In a robot's three-stage drive this piece takes the motion from a 12-tooth nylon pinion, slows it five times, and hands it to a 50-tooth output gear of glass-filled nylon, all at module 0.5. It turns on a fixed 2.5 mm steel pin, 18 mm from the first pinion and 15.5 mm from the output axle; measured outward from the case's seam, that pinion spans −4.5 to 0.5 mm, the output gear −0.3 to 7.0 mm, the pin's bosses stand at −3.85 and 7.25 mm, a disc on the neighbouring gear reaches up to −4.3 mm and the 4 mm output axle ends at −0.3 mm. At stall the output teeth push with 78 N; it runs in grease at up to 336 rpm in both directions, and 20,000 a year are needed.

The two meshes call for 60 teeth on one side and 12 on the other, so this is a wheel and pinion in one moulding, with no joint to slip.

The pinion is the weak point. It carries 78 N at stall, so it runs past the output gear's full 7.3 mm width, with rounded roots and teeth shifted out by 0.4 of the module, which thickens them. I estimate 45 MPa at the root against a yield of 65 for acetal, still to be tested. Acetal also runs between two nylon gears, so no mesh pairs like with like.

The wheel's teeth see only a fifth of that force, about 16 N, and 2.7 mm of width is enough. The wheel is 30.6 mm across and overlaps the output axle, so its face stops at −1 mm, 0.7 mm short of the axle.

The bore has 0.14 mm of play on the pin, and each end 0.15 mm to its boss.

The model, in build123d:

```python
"""Second gear."""

import math
from functools import cache
from build123d import *

DRAFT = 0.6  # degrees, the default for posts; this gear's teeth and bore are straight
MODULE, PRESSURE_ANGLE, SHIFT, BACKLASH = 0.5, 20, 0.4, (0.03, 0.08)  # backlash: off a pinion's tooth, off a wheel's
PINION_ADDENDUM, ROOT_R = 0.9 * MODULE, 0.3 * MODULE
PINION_TEETH = 12
SECOND_TEETH = 60
SECOND_Z = (-3.7, -1, 7.1)
PIN_D, PIN_PLAY = 2.5, 0.14


def polar(at, radius, angle):
    return at[0] + radius * math.cos(math.radians(angle)), at[1] + radius * math.sin(math.radians(angle))


SIDES = (1, -1)


def posts(places, d, start, end, draft=DRAFT):
    """Round posts or pins, d across at height start, narrowing toward end."""
    length = abs(end - start)
    tip = d / 2 - length * math.tan(math.radians(draft))
    planes = [Plane((*at, start), z_dir=(0, 0, end - start)) for at in places]
    return Compound([Solid.make_cone(d / 2, tip, length, p) if draft else Solid.make_cylinder(d / 2, length, p) for p in planes])


def drill(places, d, start, end, draft=0):
    add(posts(places, d, start, end, draft), mode=Mode.SUBTRACT)


@cache
def gear_outline(teeth):
    """Involute teeth with rounded roots, the first on +x. Pinions are shifted out and wheels in, so the centre distances stay standard."""
    shift, addendum, thinned = (SHIFT, PINION_ADDENDUM, BACKLASH[0]) if teeth == PINION_TEETH else (-SHIFT, MODULE, BACKLASH[1])
    pitch, alpha = MODULE * teeth / 2, math.radians(PRESSURE_ANGLE)
    base, tip, root = pitch * math.cos(alpha), pitch + addendum + MODULE * shift, pitch - MODULE * (1.25 - shift)
    thick = MODULE * (math.pi / 2 + 2 * shift * math.tan(alpha)) - thinned
    foot = base if base > root + ROOT_R else root

    def flank(k, side, r):
        roll = math.acos(min(base / r, 1))
        half = thick / (2 * pitch) + math.tan(alpha) - alpha - math.tan(roll) + roll
        return polar((0, 0), r, 360 * k / teeth + side * math.degrees(half))

    with BuildSketch() as outline:
        with BuildLine():
            for k in range(teeth):
                for side in SIDES:
                    ThreePointArc(*(flank(k, side, r) for r in (foot, (foot + tip) / 2, tip)))
                    if foot > root:
                        Line(flank(k, side, root), flank(k, side, foot))
                Line(flank(k, -1, tip), flank(k, 1, tip))
                Line(flank(k, 1, root), flank(k + 1, -1, root))
        make_face()
        fillet([v for v in outline.vertices() if math.hypot(v.X, v.Y) < root + 0.01], ROOT_R)
    return outline.sketch.faces()[0]


def toothed(teeth, start, end):
    return Solid.extrude(gear_outline(teeth).moved(Location((0, 0, start))), (0, 0, end - start))


def compound_gear(teeth, back, face, end):
    with BuildPart() as gear:
        add(toothed(teeth, back, face))
        add(toothed(PINION_TEETH, face, end))
        drill([(0, 0)], PIN_D + PIN_PLAY, back, end)
        chamfer(gear.edges().filter_by(lambda e: e.is_closed).sort_by(Axis.Z)[0], 0.3)
    return gear.part


@cache
def make_second_gear():
    return compound_gear(SECOND_TEETH, *SECOND_Z)


result = make_second_gear()
```
